This hood closes the right wheel well of a robot vacuum from above. The sprung wheel arm swings inside it.

Coordinates in mm: x to the right of the robot's centre, y rearward of the wheel axle, z above the floor.
- Chassis well: rim at z 34, x 98 to 139.2, y -74 to 39, open at the front outer corner (x over 118.5, y under -63). Screw bosses (2.9 mm screws) at (109, 43.5), (143.3, -8), (93.5, -77).
- Arm pivot: y -56.7, z 34. Its journals, 28 mm at x 97 to 100 and 8 mm at x 137 to 139.5, lie half in the chassis.
- Tyre: radius 34, x 103.5 to 118. Arm: x 119.5 to 136.6, 18.2 mm radius round the axle, 15 mm round the pivot. Travel: 0.6° up, 26° down, with stops here.
- The arm's lever, at x 119.5 to 122.5, is 8.7 mm wide at z 54 and 6 mm near its tip, with its rear edge 3 mm behind the pivot. It rises through the hood to z 65 and tips rearward as the wheel drops. Its pin for the spring's front end, at z 62, reaches x 129.5.
- Spring: 12 N, hook for a 4.6 mm pin at x 126.6, y 33, z 62.
- Drop switch, 12.8 × 6.5 × 5.8 mm, centred at (115.7, -37.65), pressed by the lever.
- Cover ribs above: z 71.8.
- 200,000 a year.

One ABS moulding does five jobs here: hood, upper bearing half, both stops, spring anchor and switch seat. It opens along z and parts at z 34, the pivot's level, so both journal seats are open half-rounds.

The walls are 1.8 mm and the roof 2 mm. The roof's underside is at z 52.8, 0.6 mm above the arm, which makes it the upper stop. Over the tyre it rises to an arch of 35.5 mm inner radius, 1.7 mm thick, so 0.9 mm stays free at full rise; its top at z 71.2 clears the ribs.

A slot lets the lever through. It ends at y -43.2, where the lever meets its edge at 26 degrees.

The spring's pin stands on a 3 mm web. 12 N at 4.1 mm from the web gives 49 N mm, or 5 MPa in the 4.6 mm pin, low enough for a lasting load on ABS. An opening in the roof below lets the tool core the pin without a slide. The switch drops into a shallow pocket.

The part in CadQuery (millimetres):

```python
"""Right wheel housing.

Here x runs toward the robot's left. The hood is drawn on that side and then mirrored, so it lies at minus the brief's x.
"""

import cadquery as cq
from math import cos, radians, tan

WALL = 2.0
RIB = 1.6
DRAFT = 0.6
SCREW = 2.9  # thread-forming
CLEAR = {SCREW: 3.2}
CASE_WALL = 1.8
WHEEL_STEP = 0.6 * (13 + 50) / 2
WHEEL_R = 34
ARM_X = 119.5
ARM_L = 3 * WHEEL_STEP
ARM_R = 18.2
DROP = 26
WELL_X, WELL_Y = (98, 139.2), (-74, 39)
HOOD_SCREWS, HOOD_ROOF = ((109, 43.5), (143.3, -8), (93.5, -77)), WHEEL_R + ARM_R + 0.6
HOOD_WEB = (93.5 + 3.4, -77 + 2.4)  # ties the front screw lug to the hood's wall
SPRING_X = 126.6
SPRING_ARM = 28
SPRING_POST = 33
SPRING_D = 7.5
LEVER_PIN = 4.6
LEVER_T = 3
SWITCH_SIZE = (12.8, 6.5, 5.8)
DROP_SWITCH = 115.7, -37.65  # the spring's lever presses it in the last two degrees of the drop


def tiles(points, width, depth, radius=0, corners=None):
    sketch = cq.Sketch().push(points).rect(width, depth)
    return sketch.reset().vertices(corners).fillet(radius) if radius else sketch


def oblong(x0, x1, y0, y1, radius=0, corners=None):
    return tiles([((x0 + x1) / 2, (y0 + y1) / 2)], x1 - x0, y1 - y0, radius, corners)


def prism(sketch, start, end, draft=DRAFT):
    """The sketch extruded from one height up to another; its sides lean in toward the end by the draft."""
    return cq.Workplane("XY", origin=(0, 0, start)).placeSketch(sketch).extrude(end - start, taper=draft)


def flared(x0, x1, y0, y1, top, bottom, radius=0):
    """A block with the given plan at its top; its sides spread toward the bottom by the draft."""
    g = (top - bottom) * tan(radians(DRAFT))
    return prism(oblong(x0 - g, x1 + g, y0 - g, y1 + g, radius + g if radius else 0), bottom, top)


def rod(diameter, at, x0, x1):
    """A cylinder along x, placed in y and z."""
    return cq.Workplane("YZ", origin=(x0, 0, 0)).moveTo(*at).circle(diameter / 2).extrude(x1 - x0)


def arch(r, x0, x1):
    """The upper half of a cylinder about the wheel's axis; its ends lean in toward the top by the draft."""
    return rod(2 * r, (0, WHEEL_R), 90, 130).intersect(prism(oblong(x0, x1, -40, 40), WHEEL_R, 80))


def well(roof):
    """A wheel well's outside; the front outer corner is open for the arm's nose."""
    (x0, x1), (y0, y1) = WELL_X, WELL_Y
    rear = prism(oblong(x0, x1, -63, y1, 3, ">Y"), WHEEL_R, roof)
    front = prism(oblong(x0, ARM_X - 1, y0, 0, 3, "<X and <Y"), WHEEL_R, roof)
    return rear.union(front)


def well_room():
    return oblong(WELL_X[0] + CASE_WALL, WELL_X[1] - CASE_WALL, WELL_Y[0] + CASE_WALL, WELL_Y[1] - CASE_WALL, 1.2)


def make_left_wheel_housing():
    """Hood over the wheel and its arm. Its roof is the arm's upper stop, and the roof's front edge stops the lever."""
    roof, (x0, x1), heel = HOOD_ROOF + WALL, WELL_X, ARM_X + LEVER_T
    pin, head = (SPRING_POST, WHEEL_R + SPRING_ARM), SPRING_X + SPRING_D / 2 + 0.2
    stop = -ARM_L + (roof - WHEEL_R) * tan(radians(DROP)) + 3 / cos(radians(DROP))
    sx, sy = DROP_SWITCH
    sw, sd = SWITCH_SIZE[0] + 2.8, SWITCH_SIZE[1] + 1

    hood = (
        well(roof)
        .union(arch(WHEEL_R + 3.2, x0, ARM_X + 2))
        .union(prism(tiles(HOOD_SCREWS, 9.6, 10.6, 2), WHEEL_R, WHEEL_R + WALL))
        .union(prism(tiles([HOOD_WEB], 7, 5.8), WHEEL_R, WHEEL_R + WALL))
        .union(flared(sx - sw / 2, sx + sw / 2, sy + 1 - sd / 2, sy + 1 + sd / 2, roof + 2, roof - 1, 1))
        .union(flared(ARM_X, heel, SPRING_POST - 8, SPRING_POST + 4, WHEEL_R + SPRING_ARM + 3, roof - 1))
    )

    # The spring's pin and its head, cored from below
    hood = (
        hood.union(rod(LEVER_PIN, pin, heel - 1, head))
        .union(rod(LEVER_PIN + 1.8, pin, head, head + RIB))
        .cut(flared(heel, head + RIB + 0.6, SPRING_POST - 3.6, SPRING_POST + 3.6, pin[1] - 3.5, HOOD_ROOF - 1))
    )

    hood = (
        hood.cut(prism(well_room(), WHEEL_R, HOOD_ROOF))
        .cut(arch(WHEEL_R + 1.5, x0 + CASE_WALL, ARM_X + 0.2))
        .cut(prism(oblong(ARM_X - 1.1, x1 - 2.4, -80, stop), HOOD_ROOF - 1, roof + 1, 0))
        .cut(prism(tiles([DROP_SWITCH], SWITCH_SIZE[0] + 0.2, SWITCH_SIZE[1] + 0.2), roof, roof + 3, 0))
        .cut(
            cq.Workplane("XY", origin=(0, 0, WHEEL_R - 1))
            .pushPoints(HOOD_SCREWS)
            .circle(CLEAR[SCREW] / 2)
            .extrude(4)
        )
    )

    # The journals of a wheel arm run half in the chassis and half in the wheel housing.
    pivot = (-ARM_L, WHEEL_R)
    return hood.cut(rod(28.3, pivot, x0 - 2, x0 + 4)).cut(rod(8.3, pivot, x1 - 4, x1 + 1))


result = make_left_wheel_housing().mirror("YZ")
```
